In a hand-operated circuit breaker, this part carries the push of the handle lever to the latch that closes the contact. Distances across the pole are from its middle plane.
- The lever has a through hole of 1.7 mm; its face is at 4.85 mm.
- The latch has a blind hole of 1.7 mm; its face is at 5 mm and the hole's floor at 3.4 mm. The part's end must stay shrouded in this hole.
- With the breaker off, the two holes are 14.9 mm apart. Both turn relative to the part as the lever swings 82°.
- The case wall is at 7.1 mm. The part is dropped in from that side as the last moving piece, and the wall then keeps it in.
- It carries 29 N in compression for years while the breaker is on.
- 10,000 operations without lubrication, in damp air.
- Two per breaker, 2,000,000 a year.

Two parallel holes, open to the same side, can be joined by a single U of wire that drops straight in. It is 1.5 mm stainless wire, hard-drawn, bent twice. Stainless needs no plating, so the cut ends are protected too.

The legs are 14.9 apart and have 0.2 play in their holes. Measured from the middle of the crossbar, the one in the lever is 4.2 long. The one in the latch is 2.7, which ends 0.1 short of the blind hole's floor.

The crossbar runs 0.45 above the latch and 0.15 below the case wall, so the legs cannot climb out. Both bends have a centre-line radius of 1.5, one wire diameter.

Because the crossbar lies beside the holes, the push bends it: 29 x 2.8 / 0.33 = about 250 MPa, well within hard-drawn wire. In the latch the leg's straight end bears over 1.2, so the pressure on the plastic is 29 / (1.5 x 1.2) = 16 MPa.

CAD program (CadQuery, mm):

```python
"""Link. Its origin is in the middle of the crossbar, on the axis of the lever's hole and 6.2 from the pole's middle plane.
X points to the latch's hole, Z to the case wall."""

import cadquery as cq
from math import acos, cos, degrees, radians, sin

TOGGLE = cq.Vector(56, -9.6)


def polar(radius, angle):
    return cq.Vector(radius * cos(radians(angle)), radius * sin(radians(angle)))


PIVOT = cq.Vector(46.5, 10)
POST_R = 9.1
POST_A = -11
LATCH_L = 6.5
LATCH_EYE = 3.2
EYE_A = 10
CRANK_R = 4.5
CRANK_A = 21
LINK_D = 1.5
LINK_LEGS = (4.2, 2.7)
POST = PIVOT + polar(POST_R, POST_A)
LATCH_A = POST_A + 180 + degrees(acos(LATCH_L / POST_R))  # where the lever's first push seats the latch, which is hinged at POST: its tip then bears straight toward PIVOT
RESET = 17  # degrees that the latch, when off, is turned back from that seat: more than the play of the pins and the link's tolerance use up
EYE = POST + polar(LATCH_EYE, LATCH_A + EYE_A + RESET)
CRANK = TOGGLE + polar(CRANK_R, CRANK_A)
LINK_L = (EYE - CRANK).Length

line = (
    cq.Workplane("XZ")
    .moveTo(0, -LINK_LEGS[0])
    .lineTo(0, -LINK_D)
    .tangentArcPoint((LINK_D, 0), relative=False)
    .lineTo(LINK_L - LINK_D, 0)
    .tangentArcPoint((LINK_L, -LINK_D), relative=False)
    .lineTo(LINK_L, -LINK_LEGS[1])
)

result = cq.Workplane("XY", origin=(0, 0, -LINK_LEGS[0])).circle(LINK_D / 2).sweep(line)
```
